Background: a child holds an upright grip that swings on a pivot at the end of a crank. This part links the pivot's hub to the hand.

Datum: the floor of the hub's socket, on the pivot axis, with X outward.
- The socket is 20.2 mm wide and 46 mm deep. A 5 mm pin crosses it at X 28, horizontally when the grip stands upright. Retaining compound fills the gap round the tube.
- A closed foam sleeve, 30 mm outside, for 20 mm tube, takes 110 mm of the upright end.
- The palm's middle should be within 10 mm of the pivot axis in height, so that a push doesn't swing the grip.
- Leave at least 30 mm beside the sleeve for fingers.
- Nothing may reach beyond X 200.
- Load: 150 N down at the palm.
- 400 a year, for rented units that get knocked.

The hand must be upright and centred on the pivot's height, yet the tube starts on the pivot axis. It therefore dips first and comes up again outside. One 20 × 2 mm tube does this with two bends in one plane: 80° down, then 170° back up, both at 30 mm radius, so one bending tool serves.

The upright stands at X 144 and runs from 49 mm below the axis to 63 mm above. The palm's middle is 7 mm above it. About 35 mm stays free between the sleeve and the descending tube, and the sleeve ends at X 159.

The first straight is 50 mm, so the bend starts just outside the socket. At the socket's mouth 150 N × 98 mm = 14.7 Nm acts on 464 mm³: 32 MPa, low for S235. The pin's hole lies across the bending plane, near the neutral axis for this load.

Powder coating covers the tube from X 46 outward. The end in the socket is masked, with the pin's holes: the gap is only 0.1 mm a side, a coat would take 0.06 to 0.1 mm of it, and the retaining compound needs bare steel.

The model, in build123d:

```python
"""Handle."""

from build123d import *

UP = (Align.CENTER, Align.CENTER, Align.MIN)
CUT, PRIVATE = Mode.SUBTRACT, Mode.PRIVATE
TUBE_WALL = 2
BOSS_HALF = 47
FINGER_GAP = 25
ARM_SEAT = BOSS_HALF + FINGER_GAP
CRANK_T = 12
PEDAL_COLLAR = 4
GRIP_COLLAR = 10
HANDLE_D, HANDLE_R, HANDLE_START, HANDLE_RUNS, HANDLE_DIP = 20, 30, 124, (50, 30, 112), 80
HANDLE_PIN_AT = 62  # a slotted spring pin goes through hub and handle
SPRING_PIN_D = 5  # nominal diameter: that of the drilled hole


def bent_tube(d, wall, runs, bends):
    """A tube that starts along +X and bends in the XY plane by (angle, centre-line radius)."""
    with BuildPart(mode=PRIVATE) as p:
        with BuildLine():
            piece = Line((0, 0), (runs[0], 0))
            for (angle, r), run in zip(bends, runs[1:]):
                piece = JernArc(piece @ 1, piece % 1, r, angle)
                piece = Line(piece @ 1, piece @ 1 + (piece % 1) * run)
        with BuildSketch(Plane.YZ):
            Circle(d / 2)
            Circle(d / 2 - wall, mode=CUT)
        sweep()
    return p.part


GRIP_HUB_Y = ARM_SEAT + CRANK_T + GRIP_COLLAR - PEDAL_COLLAR
HANDLE_STOP = HANDLE_START - GRIP_HUB_Y
HANDLE = (HANDLE_D, TUBE_WALL, HANDLE_RUNS, [(-HANDLE_DIP, HANDLE_R), (HANDLE_DIP + 90, HANDLE_R)])
HANDLE_HOLES = [((HANDLE_PIN_AT - HANDLE_STOP, 0, HANDLE_D / 2), (0, 0, -1), SPRING_PIN_D, HANDLE_D)]
blank = bent_tube(*HANDLE)
holes = HANDLE_HOLES

with BuildPart(mode=PRIVATE) as p:
    add(blank)
    for mouth, way, d, depth in holes:
        with Locations(Plane(mouth, z_dir=way)):
            Cylinder(d / 2, depth, align=UP, mode=CUT)

result = p.part
```
